A pump motor stands upright in a sealed plastic box, and its shaft leaves through the top into moving pool water. We need the piece round the shaft that keeps water out and lets the motor's heat out. Heights are from the motor's front face, in mm.
- Motor: pilot 19.95 across, 8.7 high; 8 mm shaft, 2,800 rpm; it loses 23 W.
- Mounting plate on the motor: 2 thick, hole 30.2.
- Box cover: bore from 8 to 19 high, 30.3 narrowing to 30.1, with a lead-in below; an O-ring of 2 mm cord must seal in it.
- Two lip seals, 8 x 22 x 7, one above the other.
- The impeller's underside is at 38; water flows past everything above 19.
- Depth 3 m, chlorinated water.
- Yearly: 60,000.

Heat decides the material: the box is plastic, and apart from the thin shaft this is the one piece that touches both the motor and the stream. In aluminium, 20 mm of neck with 393 mm² of section adds 0.3 K/W, about 7 K at 23 W. Black anodising protects it from chlorinated water.

It's a plain ring, 30 mm across and 32 long, turned from bar. Both bores and the groove are cut in one chucking, so seals and pilot share an axis. The 20 mm lower bore goes over the motor's pilot with 0.05 mm to spare. Retaining compound fills that gap: it keeps the neck from turning or lifting, and carries the heat across. The 22 mm upper bore is 14.5 deep and takes both 7 mm seals, with a chamfer to lead them in.

The O-ring's groove lies from 10.5 to 13.2, inside the cover's bore, and is 26.8 mm across at its floor. That leaves 1.7 mm for the 2 mm cord, a squeeze of about 15%. The top 13 mm stand in the water and shed the heat, 6 mm below the impeller.

CAD program (build123d, mm):

```python
"""Pump neck. Sits on the motor's pilot and holds its two lip seals. Its top stands in the pump's stream and sheds the motor's 23 W at about 1 K/W."""

from build123d import *

SEAL_D = 22
PUMP_PILOT, NECK_D, NECK_L, NECK_FLOOR = 20, 30, 32, 17.5
GROOVE_D = 26.8
GROOVE_W = 2.7
GROOVE_AT = 10.5

r = NECK_D / 2
with BuildPart() as neck:
    with BuildSketch(Plane.XZ):
        Polygon((PUMP_PILOT / 2, 0), (r, 0), (r, GROOVE_AT), (GROOVE_D / 2, GROOVE_AT), (GROOVE_D / 2, GROOVE_AT + GROOVE_W), (r, GROOVE_AT + GROOVE_W),
                (r, NECK_L - 1), (r - 1, NECK_L), (SEAL_D / 2 + 0.5, NECK_L), (SEAL_D / 2, NECK_L - 0.5), (SEAL_D / 2, NECK_FLOOR), (PUMP_PILOT / 2, NECK_FLOOR), align=None)
    revolve(axis=Axis.Z)

result = neck.part
```
